- Closes the hole where a floating cable leaves the two-part handle of a pool cleaner, and passes the cable's pull to the handle.
- Datum: the flat seat on the handle's outside, square to the cable.
- Handle: a 19 mm hole, split through its middle, in a curved wall less than 3.2 mm thick. Outside, a round recess of 24.6 mm surrounds the hole.
- Cable: 13 mm jacket. It is free to bend as it leaves.
- Steel washer on the cable, 24 mm across, with its front face 8.2 mm behind the seat. A clamp on the cable pushes it outward.
- Pull: 100 N. Pool water, chlorine and sun.
- 10,000 a year, fitted to the cable before the handle is closed.

A rubber spool does this without a fastener: the handle's halves close on its neck. EPDM stands sun and chlorinated water, and a simple press mould with a pin for the bore makes it.

The neck is 19 mm across and 3.2 mm long, to fill the hole and clear the curved wall. The outer flange, 24 mm across and 3.4 mm thick, lies in the recess and hides the seam's edges. Its outer edges are rounded by 1.5 mm, at the bore too, so the cable doesn't bend over a sharp lip.

The inner flange is 22 mm across and 5 mm thick, and reaches back to the washer. At 100 N it is pressed on the ring between 19 and 22 mm: 100/97 mm² = 1 MPa, which the rubber can take. If it gave way, the 24 mm washer still couldn't pass the hole.

CAD program (build123d, mm):

```python
"""Grommet. A rubber spool that the handle's halves close on; the cable's pull comes onto it through a clamp and a washer."""

from build123d import *

GROMMET_SEAT = (12.3, -0.8)  # radius and level of the flat under its flange
CABLE_D = 13

bore, seat = CABLE_D / 2, GROMMET_SEAT[1]
with BuildPart() as grommet:
    with BuildSketch(Plane.XZ) as profile:
        Polygon((bore, 2.6), (12, 2.6), (12, seat), (9.5, seat), (9.5, -4), (11, -4), (11, -9), (bore, -9), align=None)
        fillet(profile.vertices().group_by(Axis.Y)[-1], 1.5)
    revolve(axis=Axis.Z)

result = grommet.part
```
